Design the suction mouth of a floor cleaning robot, which takes in litter that two side brushes throw to the middle and rides up by 7 mm over door strips. Measured from the floor, the middle line and a line 6 mm ahead of the nose (y, toward the rear), a fixed suction pipe of 32 mm outside and 28 mm inside ends 29 mm above the floor at y 120; two guide posts with M4 threads in their ends, which hang in the robot's floor and slide up with the mouth, stand at x ±62, y 108, with their feet 21 mm up; a 2 mm rubber lip, bent to a V with 20 degree wings and an inner radius of 16 about y 119, has to be held behind the pipe with its top 18 mm up. The brush tips pass 74.5 mm from the middle line, and a grommet hangs down to 48.5 mm above the floor. Dust, damp and light knocks; 400 a year.

At 400 a year a mould isn't worth its price for a part this simple, so I mill it from ABS plate, underside first.

The body is 148 x 50 x 8 mm, which keeps it just inside the brush tips. Its underside is 13 mm above the floor. A hollow 5 mm deep is open to the front, so litter and air enter there. Its rear edge follows the V of the lip, which is glued against it and leads the dirt to the 28 mm mouth.

A boss of 38 mm rises to 38 mm above the floor. Its socket is 32.4 mm wide and slides on the pipe. The socket's floor lies at 22 mm, 7 mm under the pipe's end, so that gap is the float and its end stop. Even when the body is down, 9 mm of pipe stay inside. Raised, the boss reaches 45 mm and clears the grommet. Two 4.5 mm holes take the posts' screws.

The lower front edge is a ramp over the full width, from 20 mm above the floor at y 90 down to 13 mm at y 104. With a square front, the side walls would start 13 mm and the roof 18 mm above the floor, and an upright strip of 13 to 20 mm would stop the body instead of lifting it. The ramp's height of 7 mm uses the whole float. It thins the roof to 1 mm at the front edge, but from y 94 on the roof has its full 3 mm. The ramp is milled from the underside, like the hollow.

The model, in build123d:

```python
"""Pickup."""

import math
from build123d import *

clearance = {3: 3.4, 4: 4.5, 5: 5.5, 6: 6.6, 8: 9}
pickup_half, pickup_y, pickup_z, pickup_hollow, pickup_boss, post_x, post_y = 74, (90, 140), (13, 21), 5, (38, 38), 62, 108
pickup_socket = (32.4, 22)
pickup_ramp = (14, 7)  # length, height
lip_t = 2
lip_y = 119
lip_r = 16
lip_angle = 20
riser_y = 120
pipe_d = 32
pipe_wall = 2
X, Y, Z = Vector(1, 0, 0), Vector(0, 1, 0), Vector(0, 0, 1)
sides = (1, -1)
CUT = Mode.SUBTRACT


def pairs(points):
    """Each point on the left, then each on the right."""
    return [(s * p[0], *p[1:]) for s in sides for p in points]


def outline(points):
    """A closed sketch through (u, v) corners; a third number rounds that corner."""
    runs = []
    for k, p in enumerate(points):
        a, b, c = Vector(*points[k - 1][:2]), Vector(*p[:2]), Vector(*points[(k + 1) % len(points)][:2])
        if len(p) > 2 and p[2]:
            u, v = (a - b).normalized(), (c - b).normalized()
            half = math.radians(u.get_angle(v)) / 2
            runs.append((b + u * (p[2] / math.tan(half)), b + (u + v).normalized() * (p[2] / math.sin(half) - p[2]), b + v * (p[2] / math.tan(half))))
        else:
            runs.append((b,))
    with BuildSketch() as sketch:
        with BuildLine():
            for before, run in zip([runs[-1], *runs], runs):
                Line(before[-1], run[0])
                if len(run) > 1:
                    ThreePointArc(*run)
        make_face()
    return sketch.sketch


def rect(u0, u1, v0, v1, r=0):
    return outline([(u0, v0, r), (u1, v0, r), (u1, v1, r), (u0, v1, r)])


def discs(points, d):
    with BuildSketch() as sketch:
        with Locations(*points):
            Circle(d / 2)
    return sketch.sketch


def along(axis, sketch, a, b, mode=Mode.ADD):
    """Extrudes a sketch from a to b along x (the sketch is in y, z), y (in x, z) or z (in x, y)."""
    plane, way = {"x": (Plane.YZ.offset(a), X), "y": (Plane.XZ.offset(-a), Y), "z": (Plane.XY.offset(a), Z)}[axis]
    return extrude(plane * sketch, abs(b - a), dir=way * (1 if b > a else -1), mode=mode)


def holes(axis, points, d, a, b):
    return along(axis, discs(points, d), a, b, CUT)


def lip_y_at(x, r):
    """The lip's two wings sweep forward from an arc of radius r behind the pipe's mouth."""
    a = math.radians(lip_angle)
    return lip_y + r / math.cos(a) - abs(x) * math.tan(a)


def pickup_hollow_outline():
    x, r = pickup_half - 5, lip_r + lip_t + 0.1
    return outline([(-x, pickup_y[0] - 10, 4), (x, pickup_y[0] - 10, 4), (x, lip_y_at(x, r), 3.2), (0, lip_y_at(0, r), r), (-x, lip_y_at(x, r), 3.2)])


with BuildPart() as part:
    along("z", rect(-pickup_half, pickup_half, *pickup_y, 2), *pickup_z)
    along("z", discs([(0, riser_y)], pickup_boss[0]), pickup_z[1], pickup_boss[1])
    along("z", pickup_hollow_outline(), pickup_z[0], pickup_z[0] + pickup_hollow, CUT)
    # The ramp lifts the body over door strips; its wedge runs on past the front and the underside
    y, z, (run, rise) = pickup_y[0], pickup_z[0], pickup_ramp
    along("x", outline([(y - run, z + 2 * rise), (y - run, z - rise), (y + 2 * run, z - rise)]), -pickup_half - 1, pickup_half + 1, CUT)
    holes("z", [(0, riser_y)], pickup_socket[0], pickup_socket[1], pickup_boss[1])
    holes("z", [(0, riser_y)], pipe_d - 2 * pipe_wall, pickup_z[0], pickup_socket[1])
    holes("z", pairs([(post_x, post_y)]), clearance[4], *pickup_z)

result = part.part
```
